Two rolled rings join sections of a flooded underwater hull, and something must take up the gap between them. The spigot has a land 1,361 mm across and 35 mm long; the socket's bore is 1,366 mm. Both are used as welded, so the radial gap of 2.5 mm can be 2 mm more or less.

Measure from the spigot's shoulder, and angles from the horizontal. At 20 mm, 24 radial M12 screws pass at 7.5°, 22.5° and so on. Some joints also have M12 jack screws at 60° and 120°, on top only. Hoist sockets of 30 mm pass at 3.5° above and below the horizontal on both sides.

When the vehicle is hoisted, the joint carries up to 90 kN of shear. It works in sea water. There are four joints a vehicle and four vehicles a year: fill 16 joints.

The gap differs from joint to joint, so this is a strip whose thickness is picked after welding: nominally 2 mm. With 0.1 mm for glue on the spigot, that leaves 0.4 mm for the socket to slide on.

Two strips of 170° fill a joint, or 32 a year. Their ends stop at 5° from the horizontal, about 3 mm clear of the hoist sockets, so the sockets need no holes. Each strip has twelve 13.5 mm holes for the joint screws, and two more at 60° and 120°. The lower strip does not need those two, but with them one piece serves both halves.

The 35 mm width covers the whole land. Shear of 90 kN over 1,365 × 35 mm is 1.9 MPa on average, so soft sheet is enough. I use 5052, which stands sea water, laser-cut flat and rolled, then drilled in the rings' jig and anodised.

CAD program (CadQuery, mm):

```python
"""Joint shim."""

import math
import cadquery as cq


def polar(r, angle):
    return r * math.cos(math.radians(angle)), r * math.sin(math.radians(angle))


def spaced(count, first=0):
    return [first + 360 * k / count for k in range(count)]


CLEAR = {3: 3.4, 4: 4.5, 6: 6.6, 8: 9, 10: 11, 12: 13.5, 16: 17.5, 20: 22}
NARROW_BAND = 40
SPIGOT_R = 680.5
SHIM, SHIM_ARC, GLUE = 2, 170, 0.1  # the rings are too large to turn: a shim of 0 to 4, picked to suit their girths as welded, makes the fit
SPIGOT_LAND = 35
JOINT_SCREW_Z = NARROW_BAND / 2
JOINT_ANGLES, JACK_ANGLES = spaced(24, 7.5), (60, 120)  # jack screws, on top only, press down on the equipment rack inside the hull
SHIM_R = SPIGOT_R + GLUE + SHIM
SHIM_HOLES = [a for a in (*JOINT_ANGLES, *JACK_ANGLES) if a < 180]

shim = (
    cq.Workplane("XZ")
    .moveTo(SHIM_R - SHIM, 0)
    .rect(SHIM, SPIGOT_LAND, centered=False)
    .revolve(SHIM_ARC, (0, 0, 0), (0, 1, 0))
    .rotate((0, 0, 0), (0, 0, 1), 90 - SHIM_ARC / 2)
)

for a in SHIM_HOLES:
    rim = cq.Plane(origin=(*polar(SHIM_R, a), JOINT_SCREW_Z), xDir=(0, 0, 1), normal=(*polar(1, a), 0))
    shim = shim.cut(cq.Workplane(rim).circle(CLEAR[12] / 2).extrude(5, both=True))

result = shim
```
